- Keeps a 500 kg rack from sliding on a robot's steel deck, 1,280 × 700 mm, when it brakes at 1.5 m/s².
- Datum: the deck's centre. Thickness at most 10 mm, to pass under the racks.
- These must stay open: a 245 mm ring at the centre; two slots, 36 mm across the deck and 10 mm wide, at ±300 mm along it; and 92 holes.
- The holes repeat in each quarter: rows 90, 137, 184, 231 and 278 mm from the long axis, starting 420, 389, 358, 327 and 296 mm along, at 62 mm pitch. The first two rows have holes of 30, 25, 22 and 20 mm, the others 30, 28, 25, 22 and 20 mm.
- Heads of M6 countersunk screws, eight each on 132 and 215 mm radius at 45° steps, must stay reachable.
- Oil drips, indoors. One per robot, 150 a year.

Braking at 1.5 m/s² needs a friction coefficient of only 1.5 / 9.81 = 0.15, but oily steel on steel can fall to that. Rubber gives a margin, and NBR withstands the oil.

I use 8 mm sheet, inside the 10 mm limit. With more than a hundred openings and 150 mats a year, a laser suits better than a cutting die: it follows the deck plate's own hole pattern, and a change costs nothing.

The centre opening is 250 mm, which leaves 2.5 mm round the ring. The inner eight screws lie so close to it that separate holes would break into it, so 14 mm wide notches run out from the opening to them. The outer eight get 15 mm holes, which let the 13.4 mm heads out with the mat in place.

In the same setting the laser engraves 27 lengthwise grooves, 1.5 mm wide and 0.3 mm deep, at 25 mm pitch.

The part in FreeCAD (millimetres):

```python
"""Deck mat. Anti-slip rubber, grooved along its length."""

import FreeCAD as App
import Part
from FreeCAD import Vector

DECK_X = 640
DECK_Y = 350
MAT_T = 8
FIELD_X, FIELD_Y, FIELD_PITCH, FIELD_ROWS, FIELD_D = 420, 90, (62, 47), (4, 4, 5, 5, 5), (30, 28, 25, 22, 20)
DECK_SLOT_X, DECK_SLOT = 300, (36, 10)
MAT_NOTCH, MAT_HOLE = 14, 15  # screw heads come out through these
MAT_GROOVE, MAT_PITCH, MAT_GROOVES = (1.5, 0.3), 25, 27
RING_D = 245
RING_BOLT_R = 132
CARRIER_BOLT_R = 215
CORNERS = {"front right": (1, -1), "front left": (1, 1), "rear left": (-1, 1), "rear right": (-1, -1)}
QUARTERS = list(CORNERS.values())
FIELD = [(sx * (FIELD_X - row * FIELD_PITCH[0] / 2 + k * FIELD_PITCH[0]), sy * (FIELD_Y + row * FIELD_PITCH[1]), FIELD_D[k + (count == 4 and k > 0)])
         for sx, sy in QUARTERS for row, count in enumerate(FIELD_ROWS) for k in range(count)]
Z = Vector(0, 0, 1)


def slot(centres, width, height):
    """Slot along x, centred on the origin, with its arc centres the given distance apart."""
    h, r = centres / 2, width / 2
    wire = Part.Wire([
        Part.LineSegment(Vector(-h, -r, 0), Vector(h, -r, 0)).toShape(),
        Part.Arc(Vector(h, -r, 0), Vector(h + r, 0, 0), Vector(h, r, 0)).toShape(),
        Part.LineSegment(Vector(h, r, 0), Vector(-h, r, 0)).toShape(),
        Part.Arc(Vector(-h, r, 0), Vector(-h - r, 0, 0), Vector(-h, -r, 0)).toShape(),
    ])
    return Part.Face(wire).extrude(Vector(0, 0, height))


def deck_outline(opening, thickness):
    plate = Part.makeBox(2 * DECK_X, 2 * DECK_Y, thickness, Vector(-DECK_X, -DECK_Y, 0))
    corners = [e for e in plate.Edges if e.BoundBox.ZLength > thickness / 2]
    plate = plate.makeFillet(2, corners)
    holes = [Part.makeCylinder(opening / 2, thickness)]
    holes += [Part.makeCylinder(d / 2, thickness, Vector(x, y, 0)) for x, y, d in FIELD]
    length, slot_width = DECK_SLOT
    upright = slot(length - slot_width, slot_width, thickness).rotated(Vector(), Z, 90)
    holes += [upright.translated(Vector(x, 0, 0)) for x in (-DECK_SLOT_X, DECK_SLOT_X)]
    return plate.cut(holes)


width, depth = MAT_GROOVE
mat = deck_outline(RING_D + 5, MAT_T)

notch = slot(2 * MAT_NOTCH, MAT_NOTCH, MAT_T).translated(Vector(RING_BOLT_R - MAT_NOTCH, 0, 0))
hole = Part.makeCylinder(MAT_HOLE / 2, MAT_T, Vector(CARRIER_BOLT_R, 0, 0))
mat = mat.cut([s.rotated(Vector(), Z, i * 45) for s in (notch, hole) for i in range(8)])

grooves = []
for i in range(MAT_GROOVES):
    y = (i - (MAT_GROOVES - 1) / 2) * MAT_PITCH
    grooves.append(Part.makeBox(2 * DECK_X, width, depth, Vector(-DECK_X, y - width / 2, MAT_T - depth)))
mat = mat.cut(grooves)

result = mat
Part.show(result)
```
